A pilot's camera sits in the nose of a quadcopter between two upright side plates. Design the side plate; 4,000 are needed a year. Datum: the camera's pivot.

- The camera, 6 g, is held by an M2 screw at the pivot. The craft accelerates at up to 86 m/s². A pin, also M2, projects from the camera 6 mm from the pivot, straight below it when the camera is level.
- The camera tilts from level to 45° up, which swings the pin forward. The plate must end the travel both ways and hold any angle between.
- The lower deck's top face is 15.35 mm below the pivot. The deck is 2.5 mm thick, with slots 4.5 x 2.1 mm centred 2 mm ahead and 20 mm behind.
- The upper deck's underside is 12.65 mm above. It is 2 mm thick, with the same slots 5.5 mm ahead and 23.5 mm behind.
- Standoffs begin 9.5 mm ahead, wiring 31 mm behind.
- The decks are screwed together; the plate gets no screws to them.

At full throttle, about 86 m/s², a 6 g camera weighs 0.5 N, so strength hardly counts. Phenolic laminate, 2 mm thick and milled from sheet, is light and fits the 2.1 mm slots.

Two tabs at each edge, 4.4 mm long, locate the plate. The faces that meet the decks stand 28.1 mm apart in a gap of 28 mm, so tightening the upper deck pinches the plate and takes out the rattle. Reliefs of 0.8 mm radius beside the tabs let the decks seat fully.

For the tilt there is a 2.2 mm pivot hole and a curved slot of the same width on a 6 mm radius. It spans 45°, from straight below the pivot toward the front, so its ends are the stops. The pivot screw clamps the camera against the plate's flat face at any angle between.

Two triangular windows save weight. The plate runs from 9 mm ahead of the pivot to 27 mm behind.

The model, in CadQuery:

```python
"""Camera plate. Drawn flat: x runs along the craft with the nose toward -x, y upward. The camera's pivot is at (-60, 19.5)."""

import math
import cadquery as cq

M3_HEAD = 1.65
M2, M2_CLEAR = 2, 2.2
FRONT_T, ARM_T, REAR_T, TOP_T, CHEEK_T = 2.5, 5, 2, 2, 2
NOSE_POST_H = 28
POST_H = NOSE_POST_H - ARM_T - REAR_T
FRONT_Z = M3_HEAD
ARM_Z = FRONT_Z + FRONT_T
REAR_Z = ARM_Z + ARM_T
DECK_Z = REAR_Z + REAR_T
TOP_Z = DECK_Z + POST_H
CAMERA_Y = -60
CAMERA_Z = 19.5
CAMERA_MOST = 45
CAMERA_PIN = 6
CHEEK_FRONT, CHEEK_BACK = -69, -33
TAB_L = 4.4
TAB_RELIEF = 0.8
PINCH = 0.05  # a piece that the top plate clamps stands so much proud at each of its two faces
TOP_TABS, FOOT_TABS = (-65.5, -36.5), (-62, -40)


def rounded(points):
    """A closed outline through corners (x, y, radius)."""
    spots, bends = [cq.Vector(x, y, 0) for x, y, _ in points], []
    for k, (at, (_, _, r)) in enumerate(zip(spots, points)):
        back, on = (spots[k - 1] - at).normalized(), (spots[(k + 1) % len(spots)] - at).normalized()
        half = back.getAngle(on) / 2
        bends.append((at + back * (r / math.tan(half)), at + (back + on).normalized() * (r / math.sin(half) - r), at + on * (r / math.tan(half)), r))
    last = bends[-1][2]
    outline = cq.Workplane("XY").moveTo(last.x, last.y)
    for start, middle, end, r in bends:
        if (start - last).Length > 1e-6:
            outline = outline.lineTo(start.x, start.y)
        if r:
            outline = outline.threePointArc((middle.x, middle.y), (end.x, end.y))
        last = end
    return outline.close()


def edge(tabs, level, out):
    points = []
    for at in tabs:
        for way in (-1, 1):
            flank = at + way * TAB_L / 2
            relief = [(flank + way * 2 * TAB_RELIEF, level, 0), (flank + way * 2 * TAB_RELIEF, level - math.copysign(1, out), TAB_RELIEF),
                      (flank, level - math.copysign(1, out), TAB_RELIEF), (flank, level + out, 0.3)]
            points += relief[::-way]
    return points


def ends(points):
    return [(CHEEK_FRONT, points[0][1], 0), *points, (CHEEK_BACK, points[-1][1], 0)]


def polar(r, angle):
    return r * math.cos(math.radians(angle)), r * math.sin(math.radians(angle))


top = edge(TOP_TABS, TOP_Z + PINCH, TOP_T - PINCH)  # the shoulders are taller than the standoffs, so the top plate clamps them
plate = rounded([*ends(edge(FOOT_TABS, ARM_Z - PINCH, -FRONT_T + 0.15)),
                 (CHEEK_BACK, TOP_Z - 1, 0), (top[-3][0], TOP_Z - 1, TAB_RELIEF), *top[-4:2:-1], (top[2][0], TOP_Z - 1, TAB_RELIEF), (CHEEK_FRONT, TOP_Z - 1, 0)]).extrude(CHEEK_T)

for points in ([(-57, 24.7), (-49, 18.4), (-41, 24.7)], [(-57, 10.4), (-42.5, 10.4), (-49.7, 15.9)]):
    plate = plate.cut(rounded([(x, y, TAB_RELIEF) for x, y in points]).extrude(CHEEK_T))

plate = plate.cut(cq.Workplane("XY", origin=(-38, 20.7, 0)).slot2D(5.2, M2, 90).extrude(CHEEK_T))
plate = plate.cut(cq.Workplane("XY", origin=(-38, 14.6, 0)).slot2D(5.6, M2, -35).extrude(CHEEK_T))

pivot = cq.Workplane("XY", origin=(CAMERA_Y, CAMERA_Z, 0))
plate = plate.cut(pivot.circle(M2_CLEAR / 2).extrude(CHEEK_T))

# ends the camera's tilt
outer, inner = CAMERA_PIN + M2_CLEAR / 2, CAMERA_PIN - M2_CLEAR / 2
first, middle, last = 270 - CAMERA_MOST, 270 - CAMERA_MOST / 2, 270
tilt_slot = (
    cq.Workplane("XY", origin=(CAMERA_Y, CAMERA_Z, 0))
    .moveTo(*polar(outer, first))
    .threePointArc(polar(outer, middle), polar(outer, last))
    .tangentArcPoint(polar(inner, last), relative=False)
    .threePointArc(polar(inner, middle), polar(inner, first))
    .tangentArcPoint(polar(outer, first), relative=False)
    .close()
    .extrude(CHEEK_T)
)
plate = plate.cut(tilt_slot)

result = plate
```
